In a resin printer this part carries the build platform out from the lift's carriage and takes the drive from the lead screw's nut. Heights are from the tops of the guide blocks, widths from the middle.
- Carriage: a face 98 wide and 50 high. M4 threads at ±31, 7 high, and at 0 and ±31, 37 high; 3 mm dowels at ±36, 20 high, standing 3 out.
- Nut: barrel 15.96 diameter on an axis at -4; four M3 screws at ±13.9, 8 above and below the axis.
- Below zero: rails with inner faces 56 apart, tops at -5; lips 53 apart, tops at -11; a floor at -33.
- Platform: two studs, 50 apart, 119 high, sliding in from the far edge through 10 mm passages, clamped by 20 mm knobs.
- Load at the studs, square to the carriage face: 80 N, or 222 N either way in a stall.
- It is lifted at every layer, so keep it light. 1,000 a year.

A flat plate reaches the studs and the nut in one piece, so nut and platform need no joint between them. I mill it from 10 mm thick 6061-T6.

The worst case pulls it off the carriage, with the upper screws 82 mm from the studs. Across their three holes the stress is 222 x 82 / (84.5 x 10²/6) = 12.9 MPa, so the thickness serves stiffness.

The nut's axis lies below the guide blocks' tops, so a tongue reaches down 19 mm. It is 54 mm wide, leaving 1 mm to each rail. At that width it would hit the lips, so it narrows to 38 mm at its end. A 16 mm H7 bore centres the nut.

Two open slots, 10 mm wide and 23 mm deep, take the studs to their ends, where the knobs clamp on the flat face. Each slot and the recess at its mouth together leave the knob about half its face to clamp on.

The part in FreeCAD (millimetres):

```python
"""Arm. z = 0 is the face on the carriage, y = 0 its shoulders."""

import math
import FreeCAD as App
import Part
from FreeCAD import Vector

AXIS_Z = 35  # height of the screw's axis from the back of the base, as are BASE_H and ARM_Z
EDGE = 0.5  # chamfer on the nut's bore
BREAK = 0.3  # chamfer on the outline and the other holes
CLEARANCE = {3: 3.4, 4: 4.5}
DOWEL_EASY = 3.02
DOWEL_DRILLED = 2.9
DOWEL_SOCKET, DOWEL_SLOT = 3.5, 0.6  # depth in the mating plate; the slot's extra length
REAM_RUNOUT = 0.6  # drilled beyond the reamer
BASE_H = 26
BLOCK_TOP = 13
ARM_W, ARM_L, ARM_T = 98, 137, 10
ARM_Z = BASE_H + BLOCK_TOP  # its shoulders, level with the blocks' tops
ARM_TIP_R, ARM_HEEL_R, ARM_ROOT_R = 5, 3, 2
TONGUE_W, TONGUE_SIDE = 54, 7
TONGUE_L, TONGUE_END_W = 19, 38
SLOT_X, SLOT_W, SLOT_L = 25, 10, 23  # the platform's two studs go home to the slots' ends, where their knobs clamp on the flat face
SEAT_D, SEAT_TILT, SEAT_DROP = 22, 10, 5  # recesses at the mouths, whose floor rises to the tip; nothing is clamped on them
ARM_SCREW_X, ARM_SCREW_Z = 31, (7, 37)
ARM_DOWEL_X, ARM_DOWEL_Z = 36, 20
NUT_BARREL_D = 16
NUT_PCD, NUT_HOLE_ANGLE = 32, 30
NUT_Z = AXIS_Z - ARM_Z  # the screw's axis, on arm and carriage
SIDES = (-1, 1)
ARM_SCREWS = [(s * ARM_SCREW_X, ARM_SCREW_Z[0]) for s in SIDES] + [(s * ARM_SCREW_X, ARM_SCREW_Z[1]) for s in (1, 0, -1)]
SEATS = [(s * SLOT_X, -SEAT_DROP) for s in SIDES]  # from the arm's tip, on the seats' floor
ARM_DOWELS = [(s * ARM_DOWEL_X, ARM_DOWEL_Z) for s in SIDES]
NUT_HOLES = [(s * NUT_PCD / 2 * math.cos(math.radians(NUT_HOLE_ANGLE)), t * NUT_PCD / 2 * math.sin(math.radians(NUT_HOLE_ANGLE))) for s in SIDES for t in SIDES]
NUT_SCREWS = [(x, NUT_Z + y) for x, y in NUT_HOLES]
ARM_HALF = [
    (TONGUE_END_W / 2, -TONGUE_L, ARM_HEEL_R), (TONGUE_W / 2, -TONGUE_SIDE, ARM_HEEL_R), (TONGUE_W / 2, 0, ARM_ROOT_R),
    (ARM_W / 2, 0, ARM_HEEL_R), (ARM_W / 2, ARM_L, ARM_TIP_R),
    (SLOT_X + SLOT_W / 2, ARM_L, ARM_TIP_R), (SLOT_X + SLOT_W / 2, ARM_L - SLOT_L, SLOT_W / 2),
    (SLOT_X - SLOT_W / 2, ARM_L - SLOT_L, SLOT_W / 2), (SLOT_X - SLOT_W / 2, ARM_L, ARM_TIP_R),
]
ARM_OUTLINE = ARM_HALF + [(-x, y, r) for x, y, r in reversed(ARM_HALF)]
FLIPPED = App.Rotation(Vector(1, 0, 0), 180)


def rounded_corners(outline):
    """The arcs at an outline's corners: where each starts, a point on its way, and where it ends."""
    arcs = []
    for before, (x, y, r), after in zip(outline[-1:] + outline[:-1], outline, outline[1:] + outline[:1]):
        here = Vector(x, y, 0)
        way_in = (here - Vector(before[0], before[1], 0)).normalize()
        way_out = (Vector(after[0], after[1], 0) - here).normalize()
        half_turn = way_in.getAngle(way_out) / 2
        reach = r * math.tan(half_turn)
        inward = (way_out - way_in).normalize()
        start, end = here - way_in * reach, here + way_out * reach
        middle = here + inward * (r / math.cos(half_turn) - r)
        if arcs and (arcs[-1][2] - start).Length < 1e-6:  # two quarters that meet are one round end
            arcs[-1] = (arcs[-1][0], start, end)
        else:
            arcs.append((start, middle, end))
    return arcs


def outline_face(outline):
    arcs = rounded_corners(outline)
    edges = []
    for (start, middle, end), following in zip(arcs, arcs[1:] + arcs[:1]):
        edges.append(Part.Arc(start, middle, end).toShape())
        edges.append(Part.LineSegment(end, following[0]).toShape())
    return Part.Face(Part.Wire(edges))


def turned(*profile):
    """A solid of revolution about z, from (radius, z) points."""
    points = [Vector(r, 0, z) for r, z in profile]
    face = Part.Face(Part.makePolygon(points + points[:1]))
    return face.revolve(Vector(0, 0, 0), Vector(0, 0, 1), 360)


def dowel_hole(d, depth):
    """A blind hole down from z = 0, reamed in a flat-bottomed drilling."""
    r, drilled, bottom = d / 2, DOWEL_DRILLED / 2, depth + REAM_RUNOUT
    return turned((0, 0), (r + BREAK, 0), (r, -BREAK), (r, -depth), (drilled, -depth), (drilled, -bottom), (0, -bottom))


def dowel_slot():
    """A blind slot along x, down from z = 0, which takes up the error in two dowels' distance."""
    r = DOWEL_EASY / 2
    x = DOWEL_SLOT / 2 + r
    slot = outline_face([(x, -r, r), (x, r, r), (-x, r, r), (-x, -r, r)])
    return slot.extrude(Vector(0, 0, -DOWEL_SOCKET - REAM_RUNOUT))


def through_hole(d, thickness, lead_in=BREAK):
    """A hole up from z = 0, chamfered at both ends."""
    r = d / 2
    return turned((0, 0), (r + lead_in, 0), (r, lead_in), (r, thickness - lead_in), (r + lead_in, thickness), (0, thickness))


arm = outline_face(ARM_OUTLINE).extrude(Vector(0, 0, ARM_T))
arm = arm.makeChamfer(BREAK, [e for e in arm.Edges if e.BoundBox.ZLength < 0.01])

seat_floor = App.Placement(Vector(0, ARM_L, ARM_T), App.Rotation(Vector(1, 0, 0), SEAT_TILT))
for x, y in SEATS:
    seat = Part.makeCylinder(SEAT_D / 2, ARM_T)
    # a quarter turn puts the cylinder's seam beyond the arm's tip
    seat.Placement = seat_floor * App.Placement(Vector(x, y, 0), App.Rotation(Vector(0, 0, 1), 90))
    arm = arm.cut(seat)

arm = arm.cut(through_hole(NUT_BARREL_D, ARM_T, EDGE).translated(Vector(0, NUT_Z, 0)))  # H7, for the nut's barrel
for x, y in NUT_SCREWS:
    arm = arm.cut(through_hole(3, ARM_T).translated(Vector(x, y, 0)))  # tapped M3
for x, y in ARM_SCREWS:
    arm = arm.cut(through_hole(CLEARANCE[4], ARM_T).translated(Vector(x, y, 0)))

hole = dowel_hole(DOWEL_EASY, DOWEL_SOCKET)
hole.Placement = App.Placement(Vector(*ARM_DOWELS[0], 0), FLIPPED)
arm = arm.cut(hole)

slot_centre = Vector(*ARM_DOWELS[1], 0)
slot = dowel_slot()
slot.Placement = App.Placement(slot_centre, FLIPPED)
arm = arm.cut(slot)
slot_mouth = [e for e in arm.Edges if e.BoundBox.ZMax < 0.01 and (e.CenterOfMass - slot_centre).Length < DOWEL_EASY]
arm = arm.makeChamfer(BREAK, slot_mouth)

result = arm
Part.show(result)
```
